A runway broom rides on two castors, and each castor's upright stem needs a bearing in which it can turn and be set up to 100 mm higher as the bristles wear. Heights are above the pavement: the stem is 59.6 mm in diameter, ends at 840 mm in its lowest setting and has a groove 7 mm deep from 705 to 820 mm, and the crown plate it stands on has its top at 550 mm. Two carrier plates, 80 mm apart and reaching from 670 to 930 mm, hold the bearing, a disc with the setting bolt closes its top, the castor's two wheels together carry 13 kN at 140 mm behind the stem, and the stem must not drop out when the broom is lifted; 80 a year.

The stem turns slowly and seldom far, so a greased steel tube will do as its bearing. I saw it from S355 tube of 80 mm outside and 60 mm inside, which fits between the carrier plates and leaves the stem 0.4 mm of play.

It runs from 655 to 945 mm. In the highest setting the crown comes up to 650 mm and still clears it by 5, and the stem's end reaches 940. In the lowest setting 185 mm of stem is held. The wheels' 13 kN x 0.14 m = 1.8 kN m then presses on the ends with about 10 kN.

A tapped M10 hole at 814 mm, through the rear wall only, takes a screw that reaches into the stem's groove. The groove slides past it over the 100 mm of setting, and hangs on it when the broom is lifted.

CAD program (CadQuery, mm):

```python
"""Castor housing."""

import cadquery as cq

HOUSING_D = 80
HOUSING_Z = (655, 945)
STEM_GROOVE = (705, 820)
KEEPER_Z = STEM_GROOVE[1] - 6

housing = (
    cq.Workplane("XY", origin=(0, 0, HOUSING_Z[0]))
    .circle(HOUSING_D / 2)
    .circle(60 / 2)
    .extrude(HOUSING_Z[1] - HOUSING_Z[0])
)
keeper_hole = (
    cq.Workplane("YZ", origin=(0, 0, KEEPER_Z))
    .circle(10 / 2)
    .extrude(-HOUSING_D)
)

result = housing.cut(keeper_hole)
```
